The thin ABS hood of a sweeper hangs in a steel frame and can be lifted off. At its lower left corner a shoulder stud, thread M6, drops into a hook in the frame's arm. The skin needs something solid there to hold the stud.

- Datum: the stud's axis, level and square to the machine's side, where it meets the arm's inner face. The part must bear flat on that face.
- The skin's inside is 22 mm behind the axis at that face. It runs away to the rear by about 0.65 mm for each millimetre inboard, and curves gently with height.
- The skirt ends 85 mm below the axis.
- Allow 150 N in any direction when somebody pulls at the hood.
- No fastener may show outside.
- 150 a year.

One face must be flat and true, another must match a curved skin, and only 150 are needed. That's a printed part: no tool, and the curve costs nothing. ABS bonds to the ABS hood, so nothing shows outside.

It prints standing on the face that meets the arm, which comes out flat. A 7 mm hole, 14 mm deep, takes a 12 mm M6 heat-set insert from that face, since a thread in printed plastic would creep under the tightened stud and let it come loose.

The block is 24 mm wide and reaches 24 mm ahead of the stud. At the back it follows the skin with 0.1 mm left for glue. It runs from 50 mm below the axis to 16 above. That gives a bond of about 66 × 27 = 1,800 mm² beside the chamfer, so 150 N is under 0.1 MPa on average. But the arm holds the stud 33 mm to the side of the bond's middle and 17 mm above it. That adds up to 150 × 33 / (66 × 27² / 6) = 0.6 MPa and 150 × 17 / (27 × 66² / 6) = 0.13 MPa, so the worst corner sees about 0.8 MPa. A methacrylate glue holds over 5 MPa on ABS. The inboard edges are chamfered by 1.5 mm.

The model, in CadQuery:

```python
"""Left hinge block, drawn in its place on the machine: x runs to the rear, y to the machine's right, z up from the floor under the drive axle.
The brief's datum lies at (396, -305, 193)."""

import math
import cadquery as cq

CROWN = [(-645, 60), (-638, 208), (-627, 468), (-621, 673), (-523, 872), (-254, 891), (85, 861), (367, 744), (459, 543), (493, 221), (494, 60)]
CREASE = [(-617, 60), (-610, 207), (-596, 467), (-585, 660), (-505, 831), (-253, 856), (75, 826), (348, 722), (441, 538), (476, 219), (476, 60)]
FLANK = [(-528, 60), (-524, 206), (-512, 464), (-495, 629), (-452, 741), (-233, 760), (28, 742), (278, 641), (339, 510), (379, 206), (376, 60)]
HALF_WIDTH, CREASE_Y, CREASE_BLEND, SHOULDER_BULGE = 375, 226, 18, 0.11
EDGE_Y = 362
WALL = 3.2
RAIL_Z = 173
HINGE_X = 353
HINGE_Y = 305
HOOD_MOUNTS = {"hinge": (43, 20), "hood": (-121, 472)}
HOOD_BLOCK = (24, 24, 44)
HOOD_BLOCK_Z = {"hinge": (-50, 16), "hood": (-15, 74)}
BLOCK_INSERT = (7, 12)


def arch(polygon, u):
    """The point at u (0 to 1) of the cubic B-spline of a control polygon."""
    spans = len(polygon) - 3
    k = min(max(int(u * spans), 0), spans - 1)
    knot = lambda i: min(max(i - 3, 0), spans) / spans
    d = [complex(*p) for p in polygon[k:k + 4]]
    for r in (1, 2, 3):
        for j in range(3, r - 1, -1):
            share = (u - knot(j + k)) / (knot(j + k + 4 - r) - knot(j + k))
            d[j] = (1 - share) * d[j - 1] + share * d[j]
    return d[3]


def outside(u, y):
    """x + iz of the skin: a crowned band, a blended crease and a shoulder."""
    y, start, width = abs(y), CREASE_Y - CREASE_BLEND, HALF_WIDTH - CREASE_Y
    fall = lambda s: s - SHOULDER_BULGE * s * (1 - s)
    t = min(max((y - start) / (2 * CREASE_BLEND), 0), 1)
    crown = 1 - (1 - (min(y, start) / CREASE_Y) ** 2) * (1 - t) ** 2
    shoulder = fall(max(y - CREASE_Y, CREASE_BLEND) / width) * t * t
    a, b, c = (arch(p, u) for p in (CROWN, CREASE, FLANK))
    return a + (b - a) * crown + (c - b) * shoulder


def slope(u, y):
    """The outward direction in the section, and how fast the skin falls toward +y."""
    along = outside(u + 1e-4, y) - outside(u - 1e-4, y)
    out = 1j * along / abs(along)
    return out, ((outside(u, y - 0.05) - outside(u, y + 0.05)) / out).real * 10


def skin(u, y, depth=0):
    out, fall = slope(u, y) if depth else (0, 0)
    p = outside(u, y) - out * depth * math.hypot(1, fall)
    return cq.Vector(p.real, y, p.imag)


def arch_wire(point):
    steps = [k / 32 for k in range(-1, 34)]
    points = [point(u) for u in steps]
    return cq.Wire.assembleEdges([
        cq.Edge.makeSpline(points, parameters=steps),
        cq.Edge.makeLine(points[-1], points[0]),
    ])


def band(stations, depth):
    return cq.Solid.makeLoft([arch_wire(lambda u: skin(u, y, depth)) for y in stations])


def shoulder_body(depth, side, end=EDGE_Y):
    start = CREASE_Y + CREASE_BLEND
    return band([side * (start + (end - start) * k / 3) for k in range(4)], depth)


def hood_mount(kind):
    return HINGE_X + HOOD_MOUNTS[kind][0], RAIL_Z + HOOD_MOUNTS[kind][1]


def make_hood_block(kind):
    """Bonded into the hood, it takes the insert for a stud or a knob."""
    (x, z), (width, ahead, back), (low, high) = hood_mount(kind), HOOD_BLOCK, HOOD_BLOCK_Z[kind]
    bore = (
        cq.Workplane("XZ", origin=(x, -HINGE_Y, z))
        .circle(BLOCK_INSERT[0] / 2)
        .extrude(-BLOCK_INSERT[1] - 2)
    )
    return (
        cq.Workplane("XY", origin=(x - ahead, -HINGE_Y, z + low))
        .box(ahead + back, width, high - low, centered=False)
        .intersect(cq.Workplane(obj=shoulder_body(WALL + 0.1, -1)))
        .faces(">Y").edges().chamfer(1.5)
        .cut(bore)
    )


result = make_hood_block("hinge")
```
